Inboard half of a drone arm's fold; the outer arm swings down 90°. Datum: tube axis at the joint plane, x outward, z up; mm.
- Tube: 31.75 outside, ends at x = -21; 4.1 cross hole along y at x = -35.
- Pin: x = -9, z = -28, along y; 8 diameter, stepped to 12 on +y. Its 17 x 3 head has flats 12.9 apart and must slide 1 without turning. A 16 wide spring stack presses the -y side with 2.2 kN.
- Outer half: a lug, 18 wide with linings, 8.2 round the pin. Its block, 35 wide, meets x = 0 above z = -19; folded, its underside comes to x = 0 below z = -37.
- Lock: a 60° cone, 8 wide, from above at x = -9, z = 19; it must draw the joint shut.
- Cables: a 12 sheath in a grommet for an 18 hole through a 4 wall.

Thrust: 150 N up, 374 outboard. Wet. 800 yearly.

Thrust pulls on the pin and presses the faces above: 150 x 383 / 47 = 1.2 kN. I mill the part from 6061-T6, because its socket, slot and seats must be true to each other.

The tube is bonded in a 31.95 mm bore, 28 mm deep, with rivet holes at x = -35. A 4 mm floor with an 18 mm hole takes the grommet, and a 21.5 mm bore in front lets the cables bend.

Two ears reach down to z = -44, round an 18.3 mm slot. Their front faces lie in the joint plane, so they stop the folded arm too, over 7 mm of height. The +y ear has a 12 mm hole for the step and a groove 13 mm wide and 3 mm deep, in which the head's flats slide.

The lock's conical seat stands 0.2 mm inboard of the screw, so that the cone pulls the joint shut. At the seat's tip only 1 mm of metal remains over the cable bore; the load bears higher up, on the flank.

The part in CadQuery (millimetres):

```python
"""Inner hinge. The arm runs along X, the joint face is x = 0."""

import math
import cadquery as cq

LEAD_IN = 0.5
SOCKET_D, SOCKET_W, SOCKET_BORE = 37, 35, 31.95
HINGE_H = 38
HINGE_WAY_D = 21.5
LINER_HOLE = 18
LINER_GROOVE = 4
RIVET_HOLE = 4.1
HINGE_IN_L, HINGE_IN_FLOOR, HINGE_IN_RIVET = 49, 21, 35
PIVOT_SET, PIVOT_D, PIVOT_STEP_D = 9, 8, 12  # the pin lies PIVOT_SET inboard of the joint face and under the block
PIVOT_Z = -HINGE_H / 2 - PIVOT_SET
EAR_Z, EAR_SLOT, EAR_SLOT_DEPTH, EAR_SLOT_TOP = -44, 18.3, 18, -15.5
LUG_W = 16
LINING = (16, PIVOT_D + 0.2, 1)  # friction washer on each side of the lug
HEAD_GROOVE_W, HEAD_GROOVE_DEPTH, HEAD_GROOVE_TOP = 13, 3, PIVOT_Z + 10  # takes the head's flats, and keeps the pin from turning
CHEEK_Y = LUG_W / 2 + LINING[2]
EAR_SLOT_Y = EAR_SLOT / 2 - CHEEK_Y  # the lug is pressed against the ear on -y
LOCK_X = -9
CONE_D = 8
CONE_ANGLE = 60
LOCK_DRAW = 0.2
CONE_SLOPE = math.tan(math.radians(CONE_ANGLE / 2))


def turned(points):
    """A solid turned about Z, through (radius, z)."""
    return cq.Workplane("XZ").polyline(points).close().revolve(360, (0, 0, 0), (0, 1, 0))


def tube_seat(d, depth):
    """A flat-bottomed bore with its lead-in, down from the origin."""
    return turned([(0, 0), (d / 2 + LEAD_IN, 0), (d / 2, -LEAD_IN), (d / 2, -depth), (0, -depth)])


def barrel(d, width):
    """A round with two flats, on which the rivets' heads bear."""
    return cq.Sketch().circle(d / 2).rect(width, d + 1, mode="i")


LOCK_SEAT_R = CONE_D / 2 + LOCK_DRAW


def inner_hinge_face():
    """The block and its ears, seen along the arm."""
    return (
        cq.Sketch()
        .polygon([
            (-SOCKET_W / 2, EAR_Z),
            (SOCKET_W / 2, EAR_Z),
            (SOCKET_W / 2, HINGE_H / 2),
            (-SOCKET_W / 2, HINGE_H / 2),
            (-SOCKET_W / 2, EAR_Z),
        ])
        .vertices(">Y").fillet(9)
        .reset()
        .vertices("<Y").fillet(2)
        .reset()
    )


block = cq.Workplane("YZ").placeSketch(inner_hinge_face()).extrude(-HINGE_IN_FLOOR)
socket = cq.Workplane("YZ").placeSketch(barrel(SOCKET_D, SOCKET_W)).extrude(-HINGE_IN_L)

socket_seat = (
    tube_seat(SOCKET_BORE, HINGE_IN_L - HINGE_IN_FLOOR)
    .rotate((0, 0, 0), (0, 1, 0), -90)
    .translate((-HINGE_IN_L, 0, 0))
)
liner_hole = cq.Workplane("YZ").circle(LINER_HOLE / 2).extrude(-HINGE_IN_L)
hinge_way = tube_seat(HINGE_WAY_D, HINGE_IN_FLOOR - LINER_GROOVE).rotate((0, 0, 0), (0, 1, 0), 90)

ear_slot = (
    cq.Workplane("YZ")
    .center(EAR_SLOT_Y, EAR_SLOT_TOP - 40 / 2)
    .rect(EAR_SLOT, 40)
    .extrude(-EAR_SLOT_DEPTH)
    .edges("|X").fillet(3.5)
)
head_groove = (
    cq.Workplane("XZ", origin=(0, SOCKET_W / 2, 0))
    .center(-PIVOT_SET, HEAD_GROOVE_TOP - 40 / 2)
    .rect(HEAD_GROOVE_W, 40)
    .extrude(HEAD_GROOVE_DEPTH)
    .edges("|Y").fillet(3.5)
)
lock_seat = turned([(0, 0), (LOCK_SEAT_R, 0), (0, -LOCK_SEAT_R / CONE_SLOPE)]).translate(
    (LOCK_X - LOCK_DRAW, 0, HINGE_H / 2)
)

pivot = cq.Workplane("XZ", origin=(-PIVOT_SET, 0, PIVOT_Z))
pivot_hole = pivot.circle(PIVOT_D / 2).extrude(SOCKET_W, both=True)
pivot_step = (
    cq.Workplane("XZ", origin=(-PIVOT_SET, 0, PIVOT_Z))
    .circle(PIVOT_STEP_D / 2)
    .extrude(-SOCKET_W)
)
rivet_hole = (
    cq.Workplane("XZ", origin=(-HINGE_IN_RIVET, 0, 0))
    .circle(RIVET_HOLE / 2)
    .extrude(SOCKET_W, both=True)
)

result = (
    block.union(socket)
    .cut(socket_seat)
    .cut(liner_hole)
    .cut(hinge_way)
    .cut(ear_slot)
    .cut(head_groove)
    .cut(lock_seat)
    .cut(pivot_hole)
    .cut(pivot_step)
    .cut(rivet_hole)
)
```
